A trailing arm carries one hub-motor wheel of an indoor robot, and 4,000 are needed a year, for left and right sides. From its pivot axis, the level arm holds a fixed axle 89 mm behind and 23.5 mm up, 15 mm in diameter with flats 12 mm apart over a length of 26 mm, under a cap of 25 × 44 mm with two M5 screws 28 mm apart; a 27 mm coil spring stands 53 mm behind and 29 mm up, round a rubber buffer with an M6 stud 10 mm long. Two flanged bushes of 13 mm outside diameter, each 8.5 mm deep below its flange, run on the pivot with 25 mm between their flanges. The arm swings from 12° down, where a flat stop meets it 10 mm below the pivot, to 8.7° up, and takes a motor torque of 9 N m and wheel knocks of 500 N, 42 mm aside.

Bore, slot and threads must lie true to each other, so I mill the arm from 6061 block: outline and pivot bore from one side, then the width, then slot and threads from above. Symmetrical across its 25 mm width, it serves both sides.

The axle drops into a slot 15.1 mm wide and 11.5 mm deep. Its 12 mm flats stand 0.5 mm proud, so the cap squeezes them and the motor can't turn its axle.

The underside slopes by 12°, so that it lies flat on the stop at full droop. That leaves 10.4 mm under the slot's edge on the pivot side. Without the cap's help, 9 N m and 500 N × 7.55 mm make 12.8 N m on a modulus of 25 × 10.4² / 6 = 451 mm³: 28 MPa. The wheel's offset adds about 30 MPa of shear, still far below yield.

The cap's screws load the slot's floor more, since the cap rests on the axle alone. They pull 9.5 mm outside the edges of its 9 mm wide flat, where the floor is only 7.85 mm thick on the tail side: 25 × 7.85² / 6 = 257 mm³. The 6 kN usual for an M5 screw would make 57 N m and 222 MPa there, too near the yield of 276 MPa. So each screw is tightened to 3 kN only, about 3 N m: 111 MPa. Their 6 kN together still hold the axle down, for 9 N m / 4.5 mm, 500 N × 42 mm / 12.5 mm and the knock itself need 4.2 kN.

The flat top carries spring and cap side by side. An M6 thread 12 mm deep takes the buffer.

The part in FreeCAD (millimetres):

```python
"""Wheel carrier. A trailing arm, the same on both sides; x = 0 is its middle, y = 0 the axle and z = 0 the floor, so the pivot lies at y = -89, z = 46; y points to the back. The axle lies on one flat in the slot and stands 0.5 proud, so that the cap squeezes it."""

import math
import FreeCAD as App
import Part
from FreeCAD import Vector

PITCH = {3: 0.5, 4: 0.7, 5: 0.8, 6: 1.0}
TYRE_D = 139
AXLE_Z = TYRE_D / 2
AXLE_D = 15
AXLE_FLATS = 12
CARRIER_W = 25
CARRIER_TOP = 75
CARRIER_KNEE = -52
CARRIER_TAIL = 24
CARRIER_NOSE = 10
PIVOT_Y = -89
PIVOT_Z = 46
DROOP = -12
BUSH_D = 13
CAP_SCREWS = 28
SPRING_Y = -36


def pair(pitch, v=0):
    return [(-pitch / 2, v), (pitch / 2, v)]


def tapped(shape, d, depth, at):
    """Blind threads into the face that lies in the plane, drilled three pitches deeper."""
    core, drilled = d - PITCH[d], depth + 3 * PITCH[d]
    shape = shape.cut(Part.makeCylinder(d / 2, depth, at, Vector(0, 0, -1)))
    return shape.cut(Part.makeCylinder(core / 2, drilled, at, Vector(0, 0, -1)))


AXLE_SEAT, AXLE_SLOT = AXLE_Z - AXLE_FLATS / 2, AXLE_D + 0.1
CAP_HOLES = [(0, y) for y, _ in pair(CAP_SCREWS)]
BUFFER_THREAD = 12


def carrier_side():
    """The arm from the side, as (y, z). Its underside lies level at full droop."""
    pivot, rise = Vector(0, PIVOT_Y, PIVOT_Z), math.radians(-DROOP)
    chin = pivot + Vector(0, math.sin(rise), -math.cos(rise)) * CARRIER_NOSE
    knee = Vector(0, CARRIER_KNEE, CARRIER_TOP)
    brow = math.atan2(knee.z - pivot.z, knee.y - pivot.y) + math.acos(CARRIER_NOSE / (knee - pivot).Length)
    brow = pivot + Vector(0, math.cos(brow), math.sin(brow)) * CARRIER_NOSE
    tail = Vector(0, CARRIER_TAIL, chin.z + (CARRIER_TAIL - chin.y) * math.tan(rise))
    outline = Part.makePolygon([chin, tail, Vector(0, CARRIER_TAIL, CARRIER_TOP), knee, brow])
    nose = Part.Arc(brow, pivot - Vector(0, CARRIER_NOSE, 0), chin).toShape()
    return Part.Face(Part.Wire(outline.Edges + [nose]))


side = carrier_side().translated(Vector(-CARRIER_W / 2, 0, 0))
carrier = side.extrude(Vector(CARRIER_W, 0, 0))
carrier = carrier.cut(Part.makeBox(CARRIER_W, AXLE_SLOT, AXLE_D, Vector(-CARRIER_W / 2, -AXLE_SLOT / 2, AXLE_SEAT)))

right = Vector(1, 0, 0)
carrier = carrier.cut(Part.makeCylinder(BUSH_D / 2, 40, Vector(-20, PIVOT_Y, PIVOT_Z), right))
carrier = carrier.cut(Part.makeCone(BUSH_D / 2, BUSH_D / 2 + 0.4, 0.4, Vector(CARRIER_W / 2 - 0.4, PIVOT_Y, PIVOT_Z), right))
carrier = carrier.cut(Part.makeCone(BUSH_D / 2 + 0.4, BUSH_D / 2, 0.4, Vector(-CARRIER_W / 2, PIVOT_Y, PIVOT_Z), right))

for x, y in CAP_HOLES:
    carrier = carrier.cut(Part.makeCylinder(5 / 2, 2 * CARRIER_W, Vector(x, y, CARRIER_TOP - CARRIER_W)))
carrier = tapped(carrier, 6, BUFFER_THREAD, Vector(0, SPRING_Y, CARRIER_TOP))

result = carrier.removeSplitter()
Part.show(result)
```
